This is the vessel of a three-litre stovetop pressure cooker. Its lid drops over the rim and locks by a 30° twist. Heights are from the underside; angles run anticlockwise from the handle line, seen from above.

- Hold at least 2.5 L.
- A seal presses on the rim at height 125 mm, from radius 92 mm outward.
- When locked, six lid shelves bear upward at height 121 mm. Their inner radius is 99 mm, their centres are at 20° and every 60° on. The lid's skirt has a 105 mm inside radius.
- The openings between shelves are 25° wide.
- A handle bracket touches the wall at radius 89.5 mm, held by two 5 mm rivets at height 95.5 mm and ±13.5°.
- 1 bar at 120 °C, and 2.4 bar in a fault. Lifting puts 5 N·m on the bracket.
- Gas and electric hobs; acid, salty food.
- 200,000 a year.

The seal's area sets the rim load: in a fault, 0.24 × π × 92² / 6 is about 1,060 N on each shelf. The wall has little to do, 0.24 × 86.5 / 3 = 7 MPa.

I draw the pot from a 4 mm disc of aluminium 3003, which spreads heat well, and iron the wall to 3 mm. Base and flange keep the full 4 mm. Hard anodising protects it from acid and salt.

The flange is trimmed to six lugs reaching 103 mm, so they overlap the shelves by 4 mm and clear the skirt by 2 mm. At 33 mm wide they span about 19° and pass the 25° openings.

The base is hollow by 0.5 mm. I estimate that 1 bar pushes it out by 0.3 mm, so it still stands on its outer ring. The heel has a 14 mm radius for drawing. Rivet holes are 5.2 mm.

The rim is the weak spot: it may begin to yield at about 2.4 bar.

The model, in CadQuery:

```python
"""Pot."""

import cadquery as cq

POT_R, POT_H, POT_HEEL_R = 89.5, 125, 14
POT_T, POT_WALL = 4, 3  # base and flange keep the disc's thickness, the wall is ironed thinner
CAMBER, CAMBER_R = 0.5, 70  # the base is hollow, so that it stands firm under pressure
FLANGE_R, FLANGE_BEND_R = 98.3, 5
LUG_R, LUG_W, LUG_CORNER_R = 103, 33, 2
LUGS, SLOT_ANGLE = 6, -10  # the locked lid's skirt has a slot that releases the seal in a fault; its angle, from +X, away from the handle, is midway between two lugs
TWIST = 180 / LUGS
LUG_ANGLE = SLOT_ANGLE + TWIST
SHELF_DROP = 14
LEDGE_Z = POT_H - POT_T + SHELF_DROP
BRACKET_T = 2
BRIDGE_Z = -39.5
FOOT_ANGLE = 13.5
POT_RIVET_D = 5
RIVET_PLAY = 0.2
POT_RIVET_GRIP = POT_WALL + BRACKET_T + 0.1  # as set, a rivet swells to seal its hole, and its inner head beds on the wall's curve


def pot_form(side, base, reach=LUG_R + 5):
    """All that lies within a skin that is set in from the pot's outside by side at the wall, and by base at base and flange."""
    r, flange = POT_R - side, POT_H - POT_T + base
    heel_r, bend_r = POT_HEEL_R - side, FLANGE_BEND_R + side
    return (
        cq.Workplane("XZ")
        .moveTo(0, base + CAMBER)
        .lineTo(CAMBER_R, base)
        .lineTo(r - heel_r, base)
        .tangentArcPoint((r, base + heel_r), relative=False)
        .lineTo(r, flange - bend_r)
        .tangentArcPoint((r + bend_r, flange), relative=False)
        .lineTo(reach, flange)
        .lineTo(reach, POT_H + 20)
        .lineTo(0, POT_H + 20)
        .close()
        .revolve(360, (0, 0, 0), (0, 1, 0))
    )


lugs = (
    cq.Workplane("XY")
    .polarArray(LUG_R, LUG_ANGLE, 360, LUGS)
    .rect(LUG_R / 3, LUG_W)
    .extrude(POT_H + 1)
    .intersect(cq.Workplane("XY").circle(LUG_R).extrude(POT_H + 1))
)
rim = (
    cq.Workplane("XY")
    .circle(FLANGE_R)
    .extrude(POT_H + 1)
    .union(lugs)
    .edges("|Z")
    .filter(lambda e: abs(e.Center().y) > 0.01)
    .fillet(LUG_CORNER_R)
)

pot = pot_form(0, 0).cut(pot_form(POT_WALL, POT_T)).intersect(rim)

for side in (-1, 1):
    rivet_hole = (
        cq.Workplane("YZ", origin=(-POT_R - BRACKET_T, 0, LEDGE_Z + BRIDGE_Z))
        .circle((POT_RIVET_D + RIVET_PLAY) / 2)
        .extrude(2 * POT_RIVET_GRIP)
        .rotate((0, 0, 0), (0, 0, 1), side * FOOT_ANGLE)
    )
    pot = pot.cut(rivet_hole)

result = pot
```
